Each end of a three-pole 400 V switch needs a cover that keeps fingers off the terminals, holds the loosened screws in and roofs the arc chambers behind them.

Datum: centre of the base's rear face, Z forward.

- The base's end face is at Y 30.5 and its top at Z 39. Its seat takes a panel 44.4 wide, above Z 22.3. Below that, two notches at X ±8 take teeth 3 mm long, 5 wide at the root and 2.6 at the tip.
- Poles at X -16, 0, 16, with wire mouths 9.8 wide that must stay open up to Z 23.7.
- Terminal screws at Y 23.1: heads 7 mm across, tops at Z 39.1. They must rise 1.25 mm when backed out, and take a 5.5 mm blade.
- Clamps below rise to Z 35.1.
- Slots 3.4 wide in the base at X ±8, Y 18.6 to 27.5.
- Dowels 4.9 across at (±9.3, 14.4). A moving bar fills Y 0 to 1.6.
- The head's rim presses down at Y 16 to 18 and leaves 1.25 mm.

Make 100,000 a year; both ends take the same part.

One L-shaped moulding does all three jobs: a 1.6 mm panel closes the end face, and a 1.2 mm top runs inward to Y 2 as the chambers' roof. It is flame-retardant PA6, parted under the top plate, so that panel and sleeves stand in the core.

Over each screw is a 6 mm hole. The blade passes and the 7 mm head doesn't. The bore below ends at Z 40.4, so a screw can rise 1.3 mm before it touches. The bore runs 0.2 mm past the top's outer face, so the edge that stops the head lies wholly in a raised collar, 1 mm high, and is 0.8 mm thick.

Sleeves 9 mm across hang 3.5 mm down round the heads. They lengthen the creepage path, and stop 0.4 mm above the highest clamp. Ribs 3 mm deep drop into the base's slots and keep the panel from being pulled off by a wire. The head's rim holds the top down, so the cover needs no screw.

The part in FreeCAD (millimetres):

```python
"""Terminal cover."""

import math

import FreeCAD as App
import Part
from FreeCAD import Vector

DRAFT = 0.5
ROUND_DRAFT = 0.7
FIT = 0.2
SIDES = (-1, 1)
HEIGHT = 61
DEPTH = 39
PITCH = 16
POLES = (-PITCH, 0, PITCH)
PHASE_WALLS = (-PITCH / 2, PITCH / 2)
MOUTH_W = 9.8
MOUTH_TOP = 23.7
CORE_Y = (18.6, 27.5)
SCREW_X = 9.3
SCREW_Y = 14.4
DOWEL_D = 4.9
COVER_W, COVER_T, COVER_Z, COVER_TOP = 44.4, 1.6, 22.3, 1.2
TOOTH_TOP, TOOTH_TIP, TOOTH_H = 5, 2.6, 3
FINGER_W, FINGER_H, DRIVER_HOLE, COVER_BAND = 6.6, 1, 6, 1.4
SLEEVE_D, SLEEVE_L, SLEEVE_TOP = 9, 3.5, 40.4
TERMINAL_Y = 23.1
SCREW_HEAD = 7
LEG_T = 3.2


def inset(length, angle):
    """How far a drafted wall moves in over a length."""
    return length * math.tan(math.radians(angle))


def span(x0, x1, y0, y1, z):
    """A rectangle given by its edges."""
    return Part.makePolygon([
        Vector(x0, y0, z), Vector(x1, y0, z), Vector(x1, y1, z), Vector(x0, y1, z), Vector(x0, y0, z),
    ])


def block(x0, x1, y0, y1, z0, z1):
    """A box given by its faces."""
    return Part.makeBox(x1 - x0, y1 - y0, z1 - z0, Vector(x0, y0, z0))


def drafted(x0, x1, y0, y1, z0, z1):
    """A block that narrows from z0 to z1."""
    d = inset(abs(z1 - z0), DRAFT)
    return Part.makeLoft([span(x0, x1, y0, y1, z0), span(x0 + d, x1 - d, y0 + d, y1 - d, z1)], True, True)


def cover_outline(y):
    """The terminal cover's panel with its two teeth."""
    points = [(-COVER_W / 2, DEPTH), (-COVER_W / 2, COVER_Z)]
    for x in PHASE_WALLS:
        points += [
            (x - TOOTH_TOP / 2, COVER_Z),
            (x - TOOTH_TIP / 2, COVER_Z - TOOTH_H),
            (x + TOOTH_TIP / 2, COVER_Z - TOOTH_H),
            (x + TOOTH_TOP / 2, COVER_Z),
        ]
    points += [(COVER_W / 2, COVER_Z), (COVER_W / 2, DEPTH)]
    points.append(points[0])
    return Part.Face(Part.makePolygon([Vector(x, y, z) for x, z in points]))


end, top = HEIGHT / 2, DEPTH + COVER_TOP
tip = COVER_Z - TOOTH_H

cover = drafted(-COVER_W / 2, COVER_W / 2, end - COVER_T, end, DEPTH, tip)
cover = cover.common(cover_outline(end + 1).extrude(Vector(0, -COVER_T - 2, 0)))
cover = cover.cut([
    block(x - MOUTH_W / 2, x + MOUTH_W / 2, end - COVER_T - 1, end + 1, 0, MOUTH_TOP) for x in POLES
])
cover = cover.cut([drafted(x - 1.1, x + 1.1, end - 0.5, end + 0.5, tip, DEPTH - 1) for x in PHASE_WALLS])
pocket_w = PITCH - TOOTH_TOP - FIT
cover = cover.cut([
    drafted(x - pocket_w / 2, x + pocket_w / 2, end - 0.35, end + 0.35, tip, DEPTH - COVER_BAND) for x in POLES
])

# The top runs on under the head as the roof of the arc chambers
roof = block(-COVER_W / 2, COVER_W / 2, LEG_T / 2 + 2 * FIT, end, DEPTH, top)
roof = roof.cut([
    Part.makeCylinder(DOWEL_D / 2 + FIT, COVER_TOP + 2, Vector(s * SCREW_X, SCREW_Y, DEPTH - 1)) for s in SIDES
])
fingers = []
for x in POLES:
    fingers.append(block(x - FINGER_W / 2, x + FINGER_W / 2, TERMINAL_Y, end, top, top + FINGER_H))
    fingers.append(Part.makeCylinder(DRIVER_HOLE / 2 + 1.5, FINGER_H, Vector(x, TERMINAL_Y, top)))
cover = cover.fuse([roof] + fingers).removeSplitter()
cover = cover.cut([
    Part.makeCylinder(DRIVER_HOLE / 2, COVER_TOP + FINGER_H, Vector(x, TERMINAL_Y, DEPTH)) for x in POLES
])

# Sleeves round the screws' heads, which lengthen the creepage and take a wire's pull
sleeves = []
bores = []
bore_l = SLEEVE_TOP - DEPTH + SLEEVE_L
for x in POLES:
    sleeves.append(Part.makeCone(
        SLEEVE_D / 2, SLEEVE_D / 2 - inset(SLEEVE_L, DRAFT), SLEEVE_L,
        Vector(x, TERMINAL_Y, DEPTH), Vector(0, 0, -1),
    ))
    sleeves.append(drafted(x - 0.7, x + 0.7, TERMINAL_Y, end - COVER_T / 2, DEPTH, DEPTH - SLEEVE_L))
    bores.append(Part.makeCone(
        SCREW_HEAD / 2 + FIT, SCREW_HEAD / 2 + FIT - inset(bore_l, ROUND_DRAFT), bore_l,
        Vector(x, TERMINAL_Y, DEPTH - SLEEVE_L),
    ))
cover = cover.fuse(sleeves).removeSplitter()
cover = cover.cut(bores)

# Ribs that hook into the phase walls
ribs = [block(x - 0.7, x + 0.7, CORE_Y[0] + 0.1, CORE_Y[1] - 0.1, DEPTH - 3, DEPTH) for x in PHASE_WALLS]
cover = cover.fuse(ribs).removeSplitter()

result = cover
Part.show(result)
```
